This lever drives a swinging push pin at one end and takes the user's hand at the other. It belongs to a pair of crossed-lever pliers, 20,000 a year, used in damp and dirt.

From the pivot axis, x toward the handle, y up, at the reference opening:
- Pivot rivet: 5 mm tail at the origin, gripping from z = −0.05 to −3.05.
- Other lever: its 3 mm hub turns in front of yours, from z = 0.05 to 3.05.
- Push pin: straddles your jaw with a 3.2 mm slot centred on z = 0, on a 4.4 mm axle at (−58, 14.5). It needs a straight edge 6.7 mm below the axle, falling 9° toward the pivot, to stop its swing.
- Handle: a 3.2 mm channel centred on z = 0, with 4 mm rivets at (71.2, −6.5) and (90.1, −4.0). Its flat walls end 5.5 mm below the front rivet, at a closed back that rises 7.3° away from the pivot.
- Stop: an 8 mm round head on the other lever at (−7.5, −23.25), reaching back to z = −2.45. It must end your swing 16° toward open, which is clockwise, and 19° toward shut.

Loads: 925 N at the axle, 2300 N on the closing stop, and 300 N from the hand, up to 115 mm past the front handle rivet.

Jaw and tail both work in the plane z = 0, while the hub lies 1.55 mm behind it. A 3 mm plate with two joggles does this in one piece.

Hardened C45 is needed for the tail: at the front rivet it is 11.1 mm deep and sees about 300 × 115 / 58 = 590 MPa. Tempered to about 40 HRC, it yields near 1000 MPa. The standard quenched and tempered state yields from 490 MPa and could bend; untempered, the lever could snap.

The stops are cut into the outline, so they cost no extra part. Two lobes under the hub form a notch round the 8 mm head. The closing flank ends in a seat of 4 mm radius that fits the head, because it takes 2300 N. The opening flank is flat and feels only the spring.

The axle hole is 4.55 mm, which lets the pin's axle turn. One progressive die pierces, trims, joggles and cuts off the lever, which is then hardened, tempered to about 40 HRC and blackened.

The model, in FreeCAD:

```python
"""Pin lever."""

from math import asin, atan2, cos, hypot, radians, sin, tan
import FreeCAD as App
import Part
from FreeCAD import Vector

PLATE = 3
HUB_PLAY = 0.1
RIVET_PLAY = 0.1
RUNNING_PLAY = 0.15
NECK_PLAY = 0.2
STEP = (PLATE + HUB_PLAY) / 2  # from the middle plane to the middle of each hub
JOGGLE_R, RAMP = 1.5 * PLATE, 3.1  # as tight as the steel bends
TAIL_JOGGLE = (-25, 23.5)
JAW_JOGGLE = (155, 20)
CLOSED = -19  # degrees from the reference opening, fully shut
OPEN = 16  # fully open; the spring holds the tool on this stop
OPEN_STOP, CLOSED_STOP = (OPEN, 45), (CLOSED, 135)  # opening, and direction from the rivet to the flank
LOWER = -1
MIDDLE = 18.3  # direction of the line between the handles
STUD_RADIUS, SPREAD, SPLAY = 71.5, 23.5, 7  # a stud's place, and a handle's angle, from that line
HANDLE_RIVET_D, REAR_RIVET = 4, (19, 1.3)
SHEET = 1.5
NECK_FRONT, NECK_END, NECK_SLOPE = -4, 23, 4
NECK_BACK, NECK_RIM = 8.6, -5.6
NECK_HALF = (PLATE + NECK_PLAY) / 2 + SHEET
FORK_DROP = 33
FORK_RIVET_XS = (-20.5, -7.5)
FORK_RIVET_D = 5.5
FORK_SET_D = 8
NOSE_LIFT = 1.5  # foot of the other lever, above a level FORK_DROP below the pivot
EDGE_DISTANCE = 1.5 * FORK_RIVET_D
FORK_RIVET_Z = NOSE_LIFT + EDGE_DISTANCE
PIN_AT, PIN_LEAN, JAW_EDGE = (-58, 14.5), 9, -6.7
PIN_AXLE_D = 4.4
PIVOT_TAIL_D = 5


def turned(x, y, angle):
    """The vector (x, y), turned about the pivot's axis."""
    a = radians(angle)
    return Vector(x * cos(a) - y * sin(a), x * sin(a) + y * cos(a), 0)


def on_handle(side, x, z):
    """A place on a handle shell, in the levers' plane."""
    place = turned(STUD_RADIUS, 0, MIDDLE + side * SPREAD) + turned(x, side * z, MIDDLE + side * SPLAY)
    return place.x, place.y


def on_pin(x, z):
    """A place on the push pin, in the levers' plane."""
    place = Vector(*PIN_AT, 0) + turned(x, z, -PIN_LEAN)
    return place.x, place.y


def neck(x, level):
    """Height at x of a line that rises with the shell's neck."""
    return level + x * tan(radians(NECK_SLOPE))


def rounded(corners):
    """A face from corners (x, y, radius)."""
    points = [Vector(x, y, 0) for x, y, _ in corners]
    arcs, ends = [], []
    for i, (_, _, radius) in enumerate(corners):
        corner = points[i]
        if not radius:
            ends.append((corner, corner))
            arcs.append(None)
            continue
        back = (points[i - 1] - corner).normalize()
        ahead = (points[(i + 1) % len(points)] - corner).normalize()
        half = back.getAngle(ahead) / 2
        reach = radius / tan(half)
        start, end = corner + back * reach, corner + ahead * reach
        middle = corner + (back + ahead).normalize() * (radius / sin(half) - radius)
        ends.append((start, end))
        arcs.append(Part.Arc(start, middle, end).toShape())
    edges = []
    for i, arc in enumerate(arcs):
        edges.append(Part.LineSegment(ends[i - 1][1], ends[i][0]).toShape())
        if arc:
            edges.append(arc)
    return Part.Face(Part.Wire(edges))


def tail(side):
    """Corners of the part of a lever that lies in its shell, from the back to the rim."""
    back = NECK_BACK - NECK_HALF
    corners = [(NECK_FRONT - 4, back, 20), (NECK_END, back, 2), (NECK_END, NECK_RIM, 2), (NECK_FRONT - 4, NECK_RIM, 20)]
    return [(*on_handle(side, x, neck(x, level)), radius) for x, level, radius in corners]


def tail_holes(side):
    return [(on_handle(side, *at), HANDLE_RIVET_D + RIVET_PLAY) for at in ((0, 0), REAR_RIVET)]


def on_stop(opening, facing, along):
    """A place on a stop flank of the pin lever, from where it meets the 8 mm head on the other lever."""
    place = turned(*FORK_RIVETS[1], opening) + turned(FORK_SET_D / 2, along, facing)
    return place.x, place.y


FORK_RIVETS = [(x, FORK_RIVET_Z - FORK_DROP) for x in FORK_RIVET_XS]
STOP_LOBES = [(*on_stop(*OPEN_STOP, -2.5), 2), (*on_stop(*OPEN_STOP, 6.5), 10),  # the flat opening flank
              (*on_stop(*CLOSED_STOP, -2), FORK_SET_D / 2),  # a seat that fits the head and bears the full squeeze
              (*on_stop(*CLOSED_STOP, 2), 1.5), (-22, -14.5, 2), (-14, -7, 3)]
PIN_LEVER = [(-66, 22, 4), (-11.5, 22.5, 10), (22, 4, 20), (39, -3.8, 45), *tail(LOWER)[::-1], (24, -17.5, 40), (11, -17.5, 6),
             *STOP_LOBES, (-38, 5, 15), (*on_pin(12, JAW_EDGE), 0), (*on_pin(-10.5, JAW_EDGE), 2)]
PIN_LEVER_HOLES = [((0, 0), PIVOT_TAIL_D + RIVET_PLAY), *tail_holes(LOWER), (PIN_AT, PIN_AXLE_D + RUNNING_PLAY)]
BEND_R = JOGGLE_R + PLATE / 2


def joggle_angle(rise):
    """Angle, in radians, of the two bends of a joggle that rises so far."""
    return atan2(2 * BEND_R, RAMP) + asin((rise - 2 * BEND_R) / hypot(RAMP, 2 * BEND_R))


def joggled_sheet(hub, direction, distance):
    """Plate that runs from the middle of the hub up through one joggle."""
    turn = joggle_angle(-hub)
    bend = Vector(sin(turn), 0, 1 - cos(turn))  # run and rise of a bend of radius 1
    half_bend = Vector(sin(turn / 2), 0, 1 - cos(turn / 2))
    outer, inner = BEND_R + PLATE / 2, BEND_R - PLATE / 2

    def surface(level, first, second):
        """Ends and edges of one side of the plate, outwards, with the radii of its two bends."""
        a = Vector(0, -80, level)
        b = a + Vector(distance, 0, 0)
        c = b + bend * first
        d = c + Vector(RAMP * cos(turn), 0, RAMP * sin(turn))
        e = d + bend * second
        f = e + Vector(100, 0, 0)
        edges = [
            Part.LineSegment(a, b).toShape(),
            Part.Arc(b, b + half_bend * first, c).toShape(),
            Part.LineSegment(c, d).toShape(),
            Part.Arc(d, e - half_bend * second, e).toShape(),
            Part.LineSegment(e, f).toShape(),
        ]
        return a, f, edges

    low_start, low_end, underside = surface(hub - PLATE / 2, outer, inner)
    top_start, top_end, top = surface(hub + PLATE / 2, inner, outer)
    profile = Part.Wire([
        *underside,
        Part.LineSegment(low_end, top_end).toShape(),
        # top, back to the hub
        *top[::-1],
        Part.LineSegment(top_start, low_start).toShape(),
    ])
    plate = Part.Face(profile).extrude(Vector(0, 160, 0))
    return plate.rotated(Vector(0, 0, 0), Vector(0, 0, 1), direction)


def lever(sheet, outline, holes):
    blank = rounded(outline).translated(Vector(0, 0, -2 * PLATE)).extrude(Vector(0, 0, 4 * PLATE))
    for (x, y), d in holes:
        blank = blank.cut(Part.makeCylinder(d / 2, 4 * PLATE, Vector(x, y, -2 * PLATE)))
    return sheet.common(blank)


sheet = joggled_sheet(-STEP, *JAW_JOGGLE).fuse(joggled_sheet(-STEP, *TAIL_JOGGLE)).removeSplitter()

result = lever(sheet, PIN_LEVER, PIN_LEVER_HOLES)
Part.show(result)
```
